Two levers in the middle of the control panel work the clutch and the fertilizer gate. Each swings 38 degrees forward and 38 back from upright, and the operator stands behind.

Datum: the lever's pivot. The lever is welded to a hub of 24 diameter there. It passes a panel whose top is 100 above the pivot, through a slot 14 wide whose ends stop it. A push-on grip, 78 long with a bore for 12 mm, covers the top end.

With the lever fully forward, its end may be no more than 160 ahead of the pivot, or the operator has to lean over the panel. For an easy pull, the middle of the grip must be at least 230 from the pivot.

Allow for a 200 N push at the grip against a stop. Rain and dust. 600 a year.

A straight lever cannot meet both limits. With its grip's middle at 230 mm it is 269 mm long, and leaning 38 degrees it reaches 166 mm ahead. So the lever has a bend. It rises straight to 175 mm from the pivot, then turns 26 degrees back towards the operator for another 125 mm. Fully forward, its end is 175 × sin 38° + 125 × sin 12° = 134 mm ahead, and the grip's middle is 255 mm from the pivot.

The bend is well above the panel, so only straight rod runs in the slot.

Against a stop, the rod bears on the slot about 127 mm up. 200 N at the grip acts 130 mm beyond that: 26 N·m, or 153 MPa in 12 mm rod. S355 leaves a margin of more than two.

It is one rod with one bend of 30 mm radius, zinc plated after welding to the hub.

The part in CadQuery (millimetres):

```python
"""Cranked lever."""

from math import cos, radians, sin, tan
import cadquery as cq

LEVER_D = 12
LEVER_HUB = 24
LEVER_KINK = 26
KINK_AT = 175
KINK_L = 125
KINK_R = 30


def polar(radius, angle):
    return radius * cos(radians(angle)), radius * sin(radians(angle))


def cranked_path():
    rise, lean = polar(KINK_L, LEVER_KINK)
    setback = KINK_R * tan(radians(LEVER_KINK / 2))
    bend_rise, bend_lean = polar(setback, LEVER_KINK)
    return (
        cq.Workplane("XZ")
        .moveTo(0, LEVER_HUB / 2)
        .lineTo(0, KINK_AT - setback)
        .tangentArcPoint((-bend_lean, KINK_AT + bend_rise), relative=False)
        .lineTo(-lean, KINK_AT + rise)
        .wire()
    )


path = cranked_path()
lever = cq.Workplane("XY", origin=(0, 0, LEVER_HUB / 2)).circle(LEVER_D / 2).sweep(path)

result = lever
```
